Output of a steering servo: 5.5 N·m worst case, with 275 N sideways from a 20 mm arm; 30,000 a year. On its axis, z = 0 at the lower bearing's underside, mm:
- Driving pinion: 10 teeth, module 0.6, 20°, shift +0.4, 14.7 away, z 0.4 to 10; ratio 3.9. Backlash 0.04 on your side.
- Bearings 8 × 16 × 4: lower z 0 to 4, inner ring fixed; upper z 14.7 to 18.7, outer ring fixed.
- Pin boss below: top z 0.1. A wheel of radius 10.05 on the pinion's axis passes from z 10.
- O-ring for an 8 shaft, z 18.7 to 20.7; cover bore 8.3 to z 23.
- Arm: 15-tooth spline, 7.8 over teeth, 6.7 at roots, z 23.1 to 28; M3 screw.
- Stop dowel 4 × 8, radius 8, top z 13.7.
- Sensor coupling: hexagon 5.04 across flats, 3 long, from z 4.3; one corner 1 longer, toward the dowel.

Wheel and shaft are one piece of case-hardened 16MnCr5, so no joint between them has to pass 5.5 N·m. The shaft's weakest section is the spline's root round the M3 thread: 6.7 mm outside and 3 mm inside gives about 97 MPa in torsion.

The 39-tooth wheel is 8.7 mm wide. The lower bearing sits inside it, in a 16.01 mm counterbore, which saves height and still leaves 2.7 mm of steel under the teeth. Above the wheel the shaft is 8.8 mm across, as thick as the passing wheel allows with 0.25 mm to spare.

The upper journal is ground to 7.99 mm and also carries the O-ring. Both bearing seats slide, so nothing is pressed through the balls, and the shoulder leaves 0.15 mm of end float. The spline is milled from the end, because a hob would run out into the seal's journal.

A broached hexagon takes the coupling, and a hole 3.5 mm deep holds the stop dowel.

CAD program (FreeCAD, mm):

```python
"""Output gear. Its z = 0 is the wheel's underside, 0.5 above the underside of the lower bearing.

The constants named ..._Z and ..._TOP are heights over the underside of the servo's case, where the lower bearing stands at 36.3.
"""

import math
import FreeCAD as App
import Part
from FreeCAD import Vector

LEAD_IN = 0.3  # chamfer at the mouth of each seat
MESHES = [(0.3, 12, 44), (0.4, 10, 36), (0.5, 10, 39), (0.6, 10, 39)]
SHIFT, BACKLASH, PRESSURE_ANGLE = 0.4, 0.04, 20  # pinions are shifted out, wheels in; the wheels take the backlash


def polar(radius, degrees):
    angle = math.radians(degrees)
    return Vector(radius * math.cos(angle), radius * math.sin(angle), 0)


GEAR_CHAMFER = 0.15
BEARING_BORE, BEARING_D, BEARING_W, BEARING_RELIEF_D, BEARING_RELIEF = 8, 16, 4, 14, 0.3
LOWER_BEARING_Z, UPPER_BEARING_Z = 36.3, 51  # the lower one is pressed on the deck's spigot, the upper one in the cover, each to a shoulder
JOURNAL_D, GEAR_SEAT_D = BEARING_BORE - 0.01, BEARING_D + 0.01  # the gear's ground seats slide on, so nothing is pressed through the balls
END_FLOAT = 0.15  # of the gear between the bearings, for the mouldings' scatter
OUTPUT_Z, OUTPUT_W, SHAFT_D = 36.8, 8.7, 8.8
JOURNAL_TOP = 58.6
JOURNAL_LEAD = 0.4
SPLINE_D, SPLINE_TOP, SPLINE_CHAMFER = 7.8, 64.3, 0.4  # 15-tooth giant servo spline
SPLINE_TEETH, SPLINE_ANGLE, SPLINE_ROOT_D, SPLINE_Z = 15, 40, 6.7, 59.4  # the grooves end 0.1 above the cover's bore; below them the shaft is plain
SPLINE_ROOT_R = 0.55  # they are milled from the end, as a hob would run out into the seal's journal
HORN_THREAD = 3
HORN_DRILL = 2.5
HORN_THREAD_DEPTH = 7
HORN_DRILL_DEPTH = 8.5
HORN_COUNTERSINK = 3.4
SOCKET_AF, SOCKET_KEY, SOCKET_DEPTH, SOCKET_CHIP_ROOM = 5, 1, 3, 0.5  # hexagon with one long corner, for the potentiometer's coupling
STOP_PIN_D = 4
STOP_PIN_R = 8
STOP_PIN_DEPTH = 3.5
COUNTERBORE_DEPTH = LOWER_BEARING_Z + BEARING_W - OUTPUT_Z
COUPLING_Z = LOWER_BEARING_Z + BEARING_W + BEARING_RELIEF


def tip_d(module, teeth, shift):
    return module * (teeth + 2 + 2 * shift)


def root_d(module, teeth, shift):
    return module * (teeth - 2.5 + 2 * shift)


def tooth_gap(module, teeth, shift, backlash, tip):
    """One gap of involute teeth that reach to the radius tip, on +x, with a round root."""
    angle, pitch = math.radians(PRESSURE_ANGLE), module * teeth / 2
    base, root = pitch * math.cos(angle), root_d(module, teeth, shift) / 2
    tooth = (module * (math.pi / 2 + 2 * shift * math.tan(angle)) - backlash) / (2 * pitch) + math.tan(angle) - angle

    def flank(r, side):
        roll = math.acos(min(base / r, 1))
        return polar(r, side * math.degrees(math.pi / teeth - tooth + math.tan(roll) - roll))

    start = max(base, root + module / 5)
    radii = [start + (tip + module / 20 - start) * (k / 4) ** 1.5 for k in range(5)]
    outer = Vector(tip + module, 0, 0)
    left, right = Part.BSplineCurve(), Part.BSplineCurve()
    left.interpolate([flank(r, 1) for r in radii])
    right.interpolate([flank(r, -1) for r in reversed(radii)])
    outline = [
        left,
        Part.LineSegment(flank(radii[-1], 1), outer),
        Part.LineSegment(outer, flank(radii[-1], -1)),
        right,
        Part.Arc(flank(start, -1), Vector(root, 0, 0), flank(start, 1)),
    ]
    return Part.Face(Part.Wire([curve.toShape() for curve in outline]))


def tooth_gaps(module, teeth, shift, backlash):
    """All the gaps of a gear; a tooth stands on +x."""
    gap = tooth_gap(module, teeth, shift, backlash, tip_d(module, teeth, shift) / 2)
    return [gap.rotated(Vector(0, 0, 0), Vector(0, 0, 1), (k + 0.5) * 360 / teeth) for k in range(teeth)]


def spline_groove():
    """The groove on +x, from one tooth's sharp point to the next: point, foot of the flank, root, foot, point."""
    centre, half_pitch = Vector(SPLINE_ROOT_D / 2 + SPLINE_ROOT_R, 0, 0), 180 / SPLINE_TEETH
    apex = centre.x - SPLINE_ROOT_R / math.sin(math.radians(SPLINE_ANGLE))
    reach = apex * math.sin(math.radians(SPLINE_ANGLE)) / math.sin(math.radians(SPLINE_ANGLE - half_pitch))
    feet = [centre + polar(SPLINE_ROOT_R, side * (90 + SPLINE_ANGLE)) for side in (1, -1)]
    return polar(reach, half_pitch), feet[0], Vector(SPLINE_ROOT_D / 2, 0, 0), feet[1], polar(reach, -half_pitch)


def spline_grooves(start, end):
    """All that the grooves take away between the heights start and end."""
    edges = []
    for tooth in reversed(range(SPLINE_TEETH)):  # clockwise, as each groove runs
        turn = App.Rotation(Vector(0, 0, 1), (tooth + 0.5) * 360 / SPLINE_TEETH)
        points = [turn.multVec(p) for p in spline_groove()]
        edges.append(Part.LineSegment(*points[:2]).toShape())
        edges.append(Part.Arc(*points[1:4]).toShape())
        edges.append(Part.LineSegment(*points[3:]).toShape())
    core = Part.Face(Part.Wire(edges)).extrude(Vector(0, 0, end - start))
    core.translate(Vector(0, 0, start))
    return Part.makeCylinder(SPLINE_D, end - start, Vector(0, 0, start)).cut(core)


def socket_corners(across_flats):
    return [polar(across_flats / math.sqrt(3) + SOCKET_KEY * (angle == 180), angle) for angle in range(0, 360, 60)]


def turned(profile):
    points = [Vector(r, 0, z) for r, z in profile]
    return Part.Face(Part.makePolygon(points + points[:1])).revolve(Vector(0, 0, 0), Vector(0, 0, 1), 360)


def output_outline():
    """The output gear's turned outside as (r, z), from the spline's end down; z = 0 is the wheel's underside."""
    module, _, teeth = MESHES[3]
    rim, spline, journal = tip_d(module, teeth, -SHIFT) / 2, SPLINE_D / 2, JOURNAL_D / 2
    top, land, shoulder, c = SPLINE_TOP - OUTPUT_Z, JOURNAL_TOP - OUTPUT_Z, UPPER_BEARING_Z - END_FLOAT - OUTPUT_Z, 2 * GEAR_CHAMFER
    return [
        (spline - 2 * SPLINE_CHAMFER, top), (spline, top - SPLINE_CHAMFER), (spline, land + JOURNAL_LEAD), (journal, land), (journal, shoulder),
        (SHAFT_D / 2, shoulder), (SHAFT_D / 2, OUTPUT_W + c), (SHAFT_D / 2 + c, OUTPUT_W), (rim - c, OUTPUT_W), (rim, OUTPUT_W - c), (rim, c), (rim - c, 0),
    ]


def make_output_gear():
    module, _, teeth = MESHES[3]
    top, socket = SPLINE_TOP - OUTPUT_Z, COUPLING_Z - OUTPUT_Z
    gear = turned([(0, 0), (0, top), *output_outline()])
    gear = gear.cut([gap.extrude(Vector(0, 0, OUTPUT_W)) for gap in tooth_gaps(module, teeth, -SHIFT, BACKLASH)])
    gear = gear.cut(spline_grooves(SPLINE_Z - OUTPUT_Z, top))
    gear = gear.cut(Part.makeCone(0, HORN_COUNTERSINK / 2, HORN_COUNTERSINK / 2, Vector(0, 0, top - HORN_COUNTERSINK / 2)))
    gear = gear.cut(Part.makeCylinder(HORN_THREAD / 2, HORN_THREAD_DEPTH, Vector(0, 0, top - HORN_THREAD_DEPTH)))
    gear = gear.cut(Part.makeCylinder(HORN_DRILL / 2, HORN_DRILL_DEPTH, Vector(0, 0, top - HORN_DRILL_DEPTH)))
    # seat of the lower bearing, socket of the coupling, hole of the stop pin
    gear = gear.cut(Part.makeCone(GEAR_SEAT_D / 2 + LEAD_IN, GEAR_SEAT_D / 2, LEAD_IN))
    gear = gear.cut(Part.makeCylinder(GEAR_SEAT_D / 2, COUNTERBORE_DEPTH))
    gear = gear.cut(Part.makeCylinder(BEARING_RELIEF_D / 2, socket))
    gear = gear.cut(Part.makeCylinder(SOCKET_AF / 2, socket + SOCKET_DEPTH + SOCKET_CHIP_ROOM))
    corners = [corner + Vector(0, 0, socket) for corner in socket_corners(SOCKET_AF)]
    gear = gear.cut(Part.Face(Part.makePolygon(corners + corners[:1])).extrude(Vector(0, 0, SOCKET_DEPTH)))
    gear = gear.cut(Part.makeCylinder(STOP_PIN_D / 2, STOP_PIN_DEPTH, Vector(-STOP_PIN_R, 0, OUTPUT_W - STOP_PIN_DEPTH)))
    return gear.removeSplitter()


result = make_output_gear()
Part.show(result)
```
